A motor with a pump on its front end, about 25 kg together, stands on one foot under its steel shell, which is 166 mm across with its axis 88.9 mm above the floor. Measured back from the front pair of floor bolts, the shell runs from -48 to 170 mm; the 8 mm bolts stand 61.9 mm either side of the axis at 0, 101.6 and 127 mm, or on other bases 47.5 mm either side at 6 and 133 mm. The foot gets splashed and is needed 3,000 times a year.

The foot has to fill a gap of only 5.9 mm under the shell, spread the load to bolts nearly 124 mm apart, and join a steel shell. Pressed DC01 sheet, 3 mm thick, does this in one piece and can be welded to the shell. Bare DC01 rusts where it is splashed, so foot and shell are painted together after welding.

The plate is 165 mm square, which takes in all ten bolt places. A raised saddle runs its whole length and is curved to the shell's 83 mm radius, so there is a long seam to weld. A flat plate would not touch the shell at all. A cross rib rises further up the shell on both sides, to about 36 mm from the centre line, and stiffens the foot against rocking.

Bends are rounded to 6 mm so that the sheet draws without tearing. The holes are 8.7 mm, which gives the bolts 0.7 mm of play.

The part in CadQuery (millimetres):

```python
"""Motor foot.

The origin is on the floor under the shell's axis, 66.5 mm behind the front pair of bolts; Y runs back and Z up.
FOOT_Z and the z in FOOT_HOLES are places along the shaft, minus to the rear, from the motor's face 65 mm ahead of those bolts.
"""

import cadquery as cq

SHAFT_HEIGHT = 88.9
SHELL_D = 166
FOOT, FOOT_T, FOOT_Z, FOOT_HOLE = 165, 3, -131.5, 8.7  # four of its holes are the NEMA 56H pattern, 123.8 x 127
FOOT_HOLES = [(side * x, FOOT_Z - z) for x, z in ((61.9, -65), (61.9, -166.6), (61.9, -192), (47.5, -71), (47.5, -198)) for side in (1, -1)]


def rounded(length, width, radius):
    """A rectangle with rounded corners."""
    return cq.Sketch().rect(length, width).vertices().fillet(radius)


# The block whose top is the foot's top
block = cq.Workplane("XY", origin=(0, 0, FOOT_T)).rect(FOOT + 40, FOOT + 40).extrude(-20)
saddle = (
    cq.Workplane("XZ")
    .polyline([(-40, FOOT_T), (40, FOOT_T), (20, 11), (-20, 11)])
    .close()
    .extrude(FOOT / 2 + 20, both=True)
)
cross_rib = (
    cq.Workplane("XY", origin=(0, -16, FOOT_T))
    .placeSketch(
        rounded(148, 70, 16),
        rounded(60, 34, 9).moved(cq.Location(cq.Vector(0, 0, 18 - FOOT_T))),
    )
    .loft(ruled=True)
)
shell = cq.Workplane("XZ", origin=(0, 0, SHAFT_HEIGHT)).circle(SHELL_D / 2).extrude(FOOT, both=True)
form = (
    block.union(saddle)
    .union(cross_rib)
    .cut(shell)
    .edges(cq.selectors.BoxSelector((-100, -100, 0), (100, 100, 50)))
    .fillet(6)
)

# The skin of one thickness on it
skin = form.faces("|X or |Y or <Z").shell(-FOOT_T, kind="intersection")

outline = (
    cq.Workplane("XY", origin=(0, 0, -1))
    .placeSketch(rounded(FOOT, FOOT, 8).reset().push(FOOT_HOLES).circle(FOOT_HOLE / 2, mode="s").reset())
    .extrude(30)
)

result = skin.intersect(outline)
```
